When a motor breaker clears a short circuit, a stack of seven metal plates cuts each arc into eight short ones. Design the plate. Distances run outwards from the pole's middle.

- The arc comes from a bridge arm 4.4 mm wide that ends at 17.2 mm. It must be drawn into the stack, not stop at its edge.
- The stack's pocket runs from 20.1 to 34.3 mm. Gas leaves at the far end.
- Two insulating cheeks hold the plates. They are 1.0 mm thick, with inner faces 9.4 mm apart. Their slots run from 25.2 to 31.2 mm and are made 0.03 mm tighter than the plate.
- Plates lie at a pitch of 1.35 mm with at least 0.7 mm of air between them.
- Nothing may project beyond the cheeks' outer faces.
- Faults reach 50 kA at 400 V.
- Each breaker has six stacks: 21,000,000 plates a year.

The plate must attract the arc as well as split it, so it has to be magnetic. Mild steel does this cheaply and can be blanked in one stroke, which matters at 21 million a year. Nickel plating protects it from rust.

At a pitch of 1.35 mm, a thickness of 0.6 mm leaves 0.75 mm of air.

The edge facing the contacts has a V-shaped notch 5 mm deep. Its mouth is 6.8 mm wide, 1.2 mm more than the bridge arm on either side, so an arc from any part of the arm meets the opening. The steel on both sides draws the arc towards the bottom, where the notch is 1.2 mm wide. Behind it 9 mm of solid plate remains to take up heat. The two legs are 1.3 mm wide at their tips, over twice the thickness, so they blank cleanly.

The body is 9.4 mm wide and 14 mm long. A tab on each side, 6 mm long and 1 mm deep, presses into the cheek's slot and ends flush with its outer face.

The model, in CadQuery:

```python
"""Splitter plate."""

import cadquery as cq

chute_y, chute_w, cheek_x = (20.2, 34.2), 11.4, 4.7
splitter_t = 0.6
splitter_tab = (25.2, 31.2)


def mirrored(half):
    return half + [(-u, v) for u, v in reversed(half) if u]


splitter_outline = mirrored([(0.6, chute_y[0] + 5), (3.4, chute_y[0]), (cheek_x, chute_y[0]), (cheek_x, splitter_tab[0]), (chute_w / 2, splitter_tab[0]),
                             (chute_w / 2, splitter_tab[1]), (cheek_x, splitter_tab[1]), (cheek_x, chute_y[1])])

plate = cq.Workplane("XY").polyline(splitter_outline).close().extrude(splitter_t / 2, both=True)

result = plate
```
